- The hinge of a robot's elbow: it turns in the upper arm, and takes the drive from a belt pulley to both plates of the forearm.
- Datum: the arm's middle plane; everything repeats on both sides.
- Pulley: 0 to 8.75 mm. Forearm plates: 30.5 to 36.85 mm. All have 17 mm bores with keyways 5 mm wide that reach 10.8 mm from the axis, in line with each other.
- Two free-running wheels between them, on 17 mm bearings from 8.75 to 29.25 mm.
- Upper arm's bearings: 17 mm bore, 39.35 to 44.35 mm.
- Washers bear on the outer bearings' inner rings and clamp the whole row from both ends.
- Torque: 20 N m at most, shared by the two plates.
- Belt pull: up to 1,000 N across the middle.
- Wheels are slid on from either end. 120 a year.

Everything on this shaft has a 17 mm bore and arrives from the ends, so the shaft is one plain diameter without a shoulder. Sleeves and washers set the places instead. It is 88.3 mm long, 0.2 mm short at each end, so the washers clamp the bearings and not the shaft. Each end is tapped M4.

Three keyseats, 5 mm wide and 3 mm deep, lie along one line, which keeps pulley and plates in step. The outer two stop at 39.35 mm, where the upper arm's bearings begin.

Each plate takes 10 N m, or 1,180 N at the shaft's surface. A 6 mm key that stands 2 mm into the plate then presses with 98 MPa. For bending I count only the 14 mm left under a keyseat: 1,000 N over 83.7 mm gives 21 N m and 78 MPa. Turned 303 stainless carries that.

CAD program (build123d, mm):

```python
"""Elbow shaft."""

from build123d import *

PITCH = {2: 0.4, 2.5: 0.45, 3: 0.5, 4: 0.7, 5: 0.8, 6: 1, 8: 1.25}
PLATE = 6.35
LEAD_IN = 0.3
UPPER_IN = 38
FORE_IN = 30.5
UPPER_OUT, FORE_OUT = UPPER_IN + PLATE, FORE_IN + PLATE
IDLER_IN = 8.75
SHAFT_D = 17
KEY = 5
KEYSEAT = 3
FLIP = Rot(180, 0, 0)


def half_section(*points, lead=0):
    """The half section of a round piece, from (diameter, z) corners; outside corners get a lead-in."""
    corners = [Vector(d / 2, 0, z) for d, z in points]
    turn = sum(a.cross(b).Y for a, b in zip(corners, corners[1:] + corners[:1]))
    outline = []
    for a, b, c in zip(corners[-1:] + corners[:-1], corners, corners[1:] + corners[:1]):
        back, on = a - b, c - b
        if lead and b.X > 0 and abs(back.dot(on)) < 1e-6 and on.cross(back).Y * turn > 0 and min(back.length, on.length) > 2.5 * lead:
            outline += [b + back.normalized() * lead, b + on.normalized() * lead]
        else:
            outline.append(b)
    return Face(Wire.make_polygon(outline))


def sink(*points):
    """Cuts a round hollow of that half section at each of the current places."""
    add(Solid.revolve(half_section(*points), 360, Axis.Z), mode=Mode.SUBTRACT)


def tapped(d, depth, above=0, run_out=3):
    """A blind thread, with the tap drill's point and its hole, so many pitches deeper."""
    core, floor = round(d - PITCH[d] + 0.001, 1 if d > 2.5 else 2), depth + run_out * PITCH[d]
    sink((0, above), (d, above), (d, -depth), (core, -depth), (core, -floor), (0, -floor - 0.3 * core))


def keyseat(start, end):
    """A keyseat on the +x side of a shaft of SHAFT_D."""
    with BuildSketch(Plane.YZ.offset(SHAFT_D / 2 - KEYSEAT)) as slot:
        with Locations((0, (start + end) / 2)):
            SlotOverall(end - start, KEY, rotation=90)
    extrude(slot.sketch, KEYSEAT + 1, dir=(1, 0, 0), mode=Mode.SUBTRACT)


PULLEY_KEYSEAT = (-IDLER_IN - 2.5, IDLER_IN + 2.5)
ELBOW_KEYSEATS = ((-FORE_OUT - 2.5, 2.5 - FORE_IN), PULLEY_KEYSEAT, (FORE_IN - 2.5, FORE_OUT + 2.5))

end = UPPER_OUT - 0.2
with BuildPart() as shaft:
    revolve(half_section((0, -end), (SHAFT_D, -end), (SHAFT_D, end), (0, end), lead=LEAD_IN), Axis.Z)
    with Locations(Pos(0, 0, end), Pos(0, 0, -end) * FLIP):
        tapped(4, 9.5)
    for ends in ELBOW_KEYSEATS:
        keyseat(*ends)

result = shaft.part
```
